A machine's sliding gate needs a part to close each end; with two gates, that makes 480 a year. Heights are from the floor, distances from the machine's centre plane. The gate's outside follows a 3,400 mm radius centred at height 2,100, where it reaches 985. Its foot band ends at 770 and spans heights 705 to 905; its top band lies between 820 and 985, up to 2,205. The gate slides past a fixed cover of 3,800 mm radius with the same centre height, reaching 862, and past a skirt at 670. During fitting it also passes rollers that reach out to 849 and up to 2,014. One end carries a welded lock tongue of 304 stainless steel at 868, height 1,300, held with 1,300 N, and faces an inductive sensor at 886, height 1,450.

Everything this plate does lies in its outline, so I cut it flat from 8 mm S235 by laser and fold nothing. The steel welds readily to the bands, and with a 309L filler to the stainless lock tongue, and an inductive sensor can read it.

The outer edge follows the gate's curve. The inner edge follows the fixed cover at 6 mm, which closes the step between them and leaves a plate about 93 mm wide at the foot of the curve and 117 mm at its top. The foot also stays 6 mm off the skirt.

Near the top the edge steps back to 870 mm until height 2,022. That clears the rollers by 8 mm in height when the gate is slid in.

Tongue and sensor both fall on solid plate, so one outline serves both ends of both gates.

The model, in CadQuery:

```python
"""Gate end plate."""

import math
import cadquery as cq

SIDE_Y = 985  # half the width over doors and gates

BOW_Z = 2100  # height of the centre about which covers and gates are curved
COVER_Y = 862
COVER_R = 3800
SKIRT_Y = 670
GATE_R = 3400
GATE_RIB_T = 8
GATE_FOOT, WINDOW_FOOT, WINDOW_TOP, GATE_TOP = 705, 905, 1992, 2205
GATE_FOOT_Y = 770
GATE_LEG_Y = 820
GATE_PLAY = 6
GATE_BAND_END = [(-SIDE_Y, WINDOW_TOP), (-870, WINDOW_TOP), (-870, WINDOW_TOP + 30), (-GATE_LEG_Y, WINDOW_TOP + 30), (-GATE_LEG_Y, GATE_TOP), (-SIDE_Y, GATE_TOP)]


def bow_y(y, radius, z):
    return radius - math.sqrt(radius ** 2 - (BOW_Z - z) ** 2) - y


def gate(z):
    """A point on the outer face of the gate."""
    return bow_y(SIDE_Y, GATE_R, z), z


def cover(z):
    """A point on the edge that clears the cover."""
    return bow_y(COVER_Y + GATE_PLAY, COVER_R + GATE_PLAY, z), z


z0, z1 = WINDOW_FOOT, WINDOW_TOP + 10
middle = (z0 + z1) / 2

web = (
    cq.Workplane("YZ")
    .moveTo(*gate(z0))
    .lineTo(*cover(z0))
    .threePointArc(cover(middle), cover(z1))
    .lineTo(*gate(z1))
    .threePointArc(gate(middle), gate(z0))
    .close()
    .extrude(GATE_RIB_T / 2, both=True)
)

foot = (
    cq.Workplane("YZ")
    .polyline([(-GATE_FOOT_Y, GATE_FOOT), (-SKIRT_Y - GATE_PLAY, GATE_FOOT), (-SKIRT_Y - GATE_PLAY, WINDOW_FOOT), (-GATE_FOOT_Y, WINDOW_FOOT)])
    .close()
    .extrude(GATE_RIB_T / 2, both=True)
    .edges("|X and <Y and <Z")
    .fillet(6)
)

band_end = (
    cq.Workplane("YZ")
    .polyline(GATE_BAND_END)
    .close()
    .extrude(GATE_RIB_T / 2, both=True)
    .edges("|X and <Y")
    .fillet(6)
)

result = web.union(foot).union(band_end)
```
